In a vacuum gate valve this piece takes two plates to the port, then slides 5.5 mm further between them so that twelve pairs of 7 mm balls spread them. From its centre, with y toward the stem, the plates rest at z ±5 mm; the ball pairs stand at (±9, -15), (±17, -10), (±13, -1), (±21, 1), (±16, 9) and (±8, 14); glides with 4.04 mm plugs, 6 mm long and vented by a 1.5 mm bore, enter at x ±30, y ±15; one plate's 15.8 mm hub moves from y -5.5 to 0; a 5.8 mm wide shoe slides in from the -y end to y -9.6; and the stem's fork, slotted 4.2 mm from y 29 to 41.5, takes a 4.95 mm pin at y 35. The stem pushes with 500 N for 50,000 cycles, ungreased, in ultra-high vacuum baked at 150 °C, in a case 62 mm wide inside; 400 a year.

Balls, hub, shoe and pin all pass through one flat plate, so it is milled from 304L. It measures 60 x 44 x 10 mm without its tongue.

- **Ball holes:** 7.1 mm, right through, so each pair of balls touches inside and the squeeze never loads the plate. It only pushes the balls along, with 500 N / 12 = 42 N a pair, so 1.1 mm of metal between the closest holes is enough.
- **Hub slot:** 16 x 22.5 mm. It gives the hub its 5.5 mm and 1 mm to spare, and its end draws the plates back on opening.
- **Shoe slot:** 6 mm wide and open at the end, where the shoe enters.
- **Tongue:** 14 mm wide and thinned to 4 mm for the fork. The pin bears on 5 x 4 mm of it, so 500 N presses there at 25 MPa.
- **Glide holes:** 4 mm, for a press fit, and 7.5 mm deep so that the plugs never touch bottom.

The part in CadQuery (millimetres):

```python
"""Carriage."""

import cadquery as cq

DRILL_POINT = 0.3
LOCK = 5.5
RESERVE = 1
BALL_D, BALL_ROW = 7, [(9, -15), (17, -10), (13, -1), (21, 1), (16, 9), (8, 14)]
CARRIAGE_W, CARRIAGE_L, CARRIAGE_T, CARRIAGE_R = 60, 44, 10, 3
TONGUE_W, TONGUE_T, TONGUE_ROOT, TONGUE_END, TONGUE_R = 14, 4, 28, 41, 5.5
HUB_D = 16
SHOE_SLOT = 6
GLIDE_HOLE = 4
GLIDE_HOLE_DEPTH = 7.5
GLIDE_SPAN = 30
COUPLING_Y = 35
COUPLING_D = 5
PLAY = 0.1
HUB_SLOT, HUB_SLOT_Y = HUB_D + LOCK + RESERVE, (RESERVE - LOCK) / 2


def grid(across, along):
    return [(i * across / 2, j * along / 2) for i, j in ((1, 1), (-1, 1), (-1, -1), (1, -1))]


BALLS = [(side * x, y) for side in (1, -1) for x, y in BALL_ROW]
GLIDES = grid(CARRIAGE_W, GLIDE_SPAN)

tongue = (
    cq.Workplane("XY")
    .box(TONGUE_W, TONGUE_END, CARRIAGE_T, centered=(True, False, True))
    .edges("|Z and >Y")
    .fillet(CARRIAGE_R)
)
tongue_relief = cq.Workplane("XY", origin=(0, TONGUE_ROOT, TONGUE_T / 2)).box(
    TONGUE_W, TONGUE_END, CARRIAGE_T, centered=(True, False, False)
)
glide_drill = (
    cq.Workplane("XY")
    .polyline(
        [
            (0, 0),
            (0, GLIDE_HOLE / 2),
            (-GLIDE_HOLE_DEPTH, GLIDE_HOLE / 2),
            (-GLIDE_HOLE_DEPTH - DRILL_POINT * GLIDE_HOLE, 0),
        ]
    )
    .close()
    .revolve(360, (0, 0), (1, 0))
)

carriage = (
    cq.Workplane("XY")
    .box(CARRIAGE_W, CARRIAGE_L, CARRIAGE_T)
    .edges("|Z")
    .fillet(CARRIAGE_R)
    .union(tongue)
    .edges("|Z")
    .edges(
        cq.selectors.BoxSelector(
            (-TONGUE_W / 2 - 1, CARRIAGE_L / 2 - 1, -1),
            (TONGUE_W / 2 + 1, CARRIAGE_L / 2 + 1, 1),
        )
    )
    .fillet(TONGUE_R)
    .cut(tongue_relief)
    .cut(tongue_relief.mirror("XY"))
)
carriage = (
    carriage.pushPoints([(0, HUB_SLOT_Y)])
    .slot2D(HUB_SLOT, HUB_D, 90)
    .extrude(CARRIAGE_T, both=True, combine="cut")
    .pushPoints([(0, -CARRIAGE_L / 2)])
    .rect(SHOE_SLOT, CARRIAGE_L)
    .extrude(CARRIAGE_T, both=True, combine="cut")
    .pushPoints(BALLS)
    .circle((BALL_D + PLAY) / 2)
    .extrude(CARRIAGE_T, both=True, combine="cut")
    .pushPoints([(0, COUPLING_Y)])
    .circle(COUPLING_D / 2)
    .extrude(CARRIAGE_T, both=True, combine="cut")
)
for x, y in GLIDES:
    turn = 0 if x > 0 else 180
    carriage = carriage.cut(glide_drill.rotate((0, 0, 0), (0, 0, 1), turn).translate((x, y, 0)))

result = carriage
```
